This forearm shell carries a motorised hand; 12 are needed a year, for an arm 40 mm wide at the wrist and 50 mm 80 mm behind it, plus 3 mm foam and two 15 mm straps. From the wrist axis, a 54 x 72 mm servo box sits 21 mm up and 16 to 88 mm back, on 2.2 mm tapping screws 30 and 59 mm back and 3 mm dowels 46 mm back, all 23 mm off centre, and a 20 x 34 mm muscle sensor must reach the skin 66 mm back. Each side of the palm has a slot 23.2 to 27.9 mm off centre, a 6.7 mm pin with a head 9 mm long and 1.2 mm thick on the inside, an M3 lock screw 15 mm away, 112 degrees up from forward (straight) or 132 (set back), and a 3.1 mm deep pocket of 13.9 mm radius for a 30 degree down stop; the lock carries 6.5 N m. The palm's arch reaches 2 mm behind the axis, and a 2.6 mm cheek on the inside of each slot reaches 4 mm round the lock screw; the shell's roof must clear both, also with the wrist set back.

The shell has to follow one child's arm and pass 6.5 N m into two screws. It is printed in PLA, deck on the bed, so the layers run along the wrist ears.

The wall is 3 mm, and the arch widens from 55 to 69 mm toward the elbow with 20 mm corners. A flat 54 x 72 mm deck on top takes the box. Its screw holes are blind, 5.2 mm deep, so no screw point reaches the arm.

Each ear is 4 mm thick and turns in the 4.7 mm slot. A lock screw takes 6500 / 15 / 2 = 217 N and presses the ear with 217 / (3 × 4) = 18 MPa. Both 3.1 mm lock holes are in the ear, with 2.1 mm between them. A horn 2.5 mm thick reaches 13.5 mm forward and stops the wrist downward. The pin's head is on the inside, facing the skin, so it sits flush in a recess. A 20.6 x 34.6 mm window lets the sensor through.

CAD program (FreeCAD, mm):

```python
"""Gauntlet."""

from math import asin, cos, hypot, radians, sin, tan
import FreeCAD as App
import Part
from FreeCAD import Vector

AXIS_Z = 14  # height of the wrist and finger pins
PLAY = 0.3
LUG_R = 6.5
WRIST_BACK = 20
PALM_Z = AXIS_Z - LUG_R
PALM_ROWS = [(-2, 31, 38, 2.9), (13, 32, 38, 2.9), (28, 33.5, 37, 3), (43, 34.5, 34, 3.1), (58, 34, 28.5, 3.6), (73, 33, 21.5, 5)]
PALM_REAR = PALM_ROWS[0][0]
EAR_T = 4
WRIST_HALF = 27.6
WRIST_BORE, WRIST_HEAD = 7, (9, 1.2)  # solid pins
HORN_REACH, HORN_R, HORN_T = 11, 2.5, 2.5  # the gauntlet's ears end in horns, which stop the wrist downward
CHEEK_T = 1.6
LOCK_REACH, LOCK_ANGLE, LOCK_R = 15, 112, 4  # a screw on each side pins the gauntlet's ear in a fork of the palm
LOCK_SETTINGS, LOCK_HOLE = (0, -WRIST_BACK), 3.1  # the wrist's two working angles; the holes are cleared with a drill
LOCK_CHEEK_T = 2.6
WRIST_PIN_D = WRIST_BORE - PLAY
FORK_X = WRIST_HALF - HORN_T - PLAY - CHEEK_T
GAUNTLET_Y, GAUNTLET_REAR_HALF = (-7.5, -88), 34.5
DECK_Z, GAUNTLET_R, GAUNTLET_WALL = 35, 20, 3
FLARE = (GAUNTLET_REAR_HALF - WRIST_HALF) / (GAUNTLET_Y[0] - GAUNTLET_Y[1])
ARM_STRAP_W = 15
ARM_STRAP_Y = (-43, -64.5)
ARM_SLOT_Z = (13, 15.5)
BOX_W = 54
BOX_L = 72
BOX_Y = -52
BOX_CORNER = 3.7
BOX_FRONT = BOX_Y + BOX_L / 2
DECK_SCREWS, DECK_PILOT = [(sx * 23, y) for y in (-30, -59) for sx in (-1, 1)], 5.2  # blind, clear of the arm's socket
DOWELS = [(sx * 23, -46) for sx in (-1, 1)]
DOWEL_BORE = 3.2
EMG_SIZE = (20, 34, 4.5)
EMG_Y = -66
EMG_WINDOW = (EMG_SIZE[0] + 2 * PLAY, EMG_SIZE[1] + 2 * PLAY, 2 + PLAY)
PILOT = {2.2: 1.85, 2.9: 2.4}  # for thread-forming screws, which lock themselves in the plastic


def block(xs, ys, zs):
    """A box between limits."""
    return Part.makeBox(abs(xs[1] - xs[0]), abs(ys[1] - ys[0]), abs(zs[1] - zs[0]), Vector(min(xs), min(ys), min(zs)))


def rounded_block(width, length, r, y, depth):
    """A box with rounded corners, from the deck's height down."""
    box = block((-width / 2, width / 2), (y - length / 2, y + length / 2), (DECK_Z - depth, DECK_Z))
    return box.makeFillet(r, [e for e in box.Edges if e.BoundBox.ZLength > depth / 2])


def prism(points, along):
    """A polygon, extruded."""
    return Part.Face(Part.makePolygon(points + points[:1])).extrude(along)


def bores(starts, along, d, length):
    """Round holes from each of the points."""
    return [Part.makeCylinder(d / 2, length, Vector(*p), Vector(*along)) for p in starts]


def gauntlet_half(y):
    return WRIST_HALF + FLARE * (GAUNTLET_Y[0] - y)


def lobe(x, angle, reach, r, thickness):
    """An arm that tapers from the wrist's hub to a round end."""
    taper = asin((LUG_R - r) / reach)
    touch = Vector(0, sin(taper), cos(taper))
    flank = [touch * LUG_R, touch * r + Vector(0, reach, 0)]
    below = [Vector(0, p.y, -p.z) for p in flank]
    sides = Part.makePolygon([below[1], below[0], flank[0], flank[1]])
    end = Part.Arc(flank[1], Vector(0, reach + r, 0), below[1]).toShape()
    arm = Part.Face(Part.Wire([sides, end])).extrude(Vector(thickness, 0, 0))
    arm.rotate(Vector(0, 0, 0), Vector(1, 0, 0), angle)
    arm.translate(Vector(x, 0, AXIS_Z))
    return arm


def head_recess(x, side, y, length, height):
    """The rectangular recess that keeps a pin's head from turning, from x toward that side."""
    half_l, half_h = (length + 0.4) / 2, (height + 0.4) / 2
    return block((x, x + 2 * side), (y - half_l, y + half_l), (AXIS_Z - half_h, AXIS_Z + half_h))


def flared_arch(inset, past=0):
    """The gauntlet's outer form, or the room inside it."""
    front, rear = GAUNTLET_Y[0] + past, GAUNTLET_Y[1] - past
    a, b = (gauntlet_half(y) - inset * hypot(1, FLARE) for y in (front, rear))
    bottom, top = PALM_Z - past, DECK_Z - inset
    corners = [(a, front), (-a, front), (-b, rear), (b, rear)]
    form = prism([Vector(x, y, bottom) for x, y in corners], Vector(0, 0, top - bottom))
    shoulders = [e for e in form.Edges if e.CenterOfMass.z > top - 0.1 and abs(e.CenterOfMass.x) > 1]
    return form.makeFillet(GAUNTLET_R - inset, shoulders)


outside, inside = flared_arch(0), flared_arch(GAUNTLET_WALL, 1)
# Flat deck for the box
part = outside.fuse(rounded_block(BOX_W, BOX_L, BOX_CORNER, BOX_Y, GAUNTLET_R)).removeSplitter()
part = part.cut(inside)
# The front is cut back to clear the palm's arch
front = [(GAUNTLET_Y[0], AXIS_Z + LUG_R), (0, AXIS_Z + LUG_R), (0, DECK_Z), (BOX_FRONT + 1.5, DECK_Z)]
part = part.cut(prism([Vector(-GAUNTLET_REAR_HALF, y, z) for y, z in front], Vector(2 * GAUNTLET_REAR_HALF, 0, 0)))


# Each ear has a horn, and a lobe with a hole for each setting of the wrist. The roof is notched for the cheek of the palm's fork
def lean(z):
    return PALM_REAR / cos(radians(WRIST_BACK)) - (z - AXIS_Z) * tan(radians(WRIST_BACK)) - 1.5


root, top = BOX_FRONT - BOX_CORNER, AXIS_Z + LUG_R
holes = [(LOCK_REACH * cos(radians(LOCK_ANGLE - setting)), AXIS_Z + LOCK_REACH * sin(radians(LOCK_ANGLE - setting))) for setting in LOCK_SETTINGS]
for side in (-1, 1):
    part = part.cut(block((side * (FORK_X - LOCK_CHEEK_T - PLAY), side * (WRIST_HALF - EAR_T)), (holes[-1][0] - LOCK_R - PLAY, 0), (top, DECK_Z)))
    x = side * WRIST_HALF
    outline = [(0, top), (lean(top), top), (lean(DECK_Z), DECK_Z), (root, DECK_Z), (root, PALM_Z), (0, PALM_Z)]
    edge = Part.makePolygon([Vector(x, y, z) for y, z in outline])
    hub = Part.Arc(Vector(x, 0, PALM_Z), Vector(x, LUG_R, AXIS_Z), Vector(x, 0, top)).toShape()
    ear = Part.Face(Part.Wire([edge, hub])).extrude(Vector(-side * EAR_T, 0, 0))
    ear = ear.fuse(lobe(x, LOCK_ANGLE, LOCK_REACH, LOCK_R, -side * EAR_T)).removeSplitter()
    part = part.fuse(ear).removeSplitter()
    part = part.fuse(lobe(x, 0, HORN_REACH, HORN_R, -side * HORN_T)).removeSplitter()
    part = part.cut(bores([(x, y, z) for y, z in holes], (-side, 0, 0), LOCK_HOLE, EAR_T))
    part = part.cut(head_recess(side * (WRIST_HALF - EAR_T + WRIST_HEAD[1]), -side, 0, WRIST_HEAD[0], WRIST_PIN_D))
part = part.cut(bores([(-WRIST_HALF, 0, AXIS_Z)], (1, 0, 0), WRIST_BORE, 2 * WRIST_HALF))
for y in ARM_STRAP_Y:
    half = (ARM_STRAP_W + 1) / 2
    part = part.cut(block((-GAUNTLET_REAR_HALF, GAUNTLET_REAR_HALF), (y - half, y + half), ARM_SLOT_Z))
part = part.cut(rounded_block(*EMG_WINDOW, EMG_Y, 5))
part = part.cut(bores([(x, y, DECK_Z) for x, y in DECK_SCREWS], (0, 0, -1), PILOT[2.2], DECK_PILOT))
part = part.cut(bores([(x, y, DECK_Z) for x, y in DOWELS], (0, 0, -1), DOWEL_BORE, 4))

result = part.removeSplitter()
Part.show(result)
```
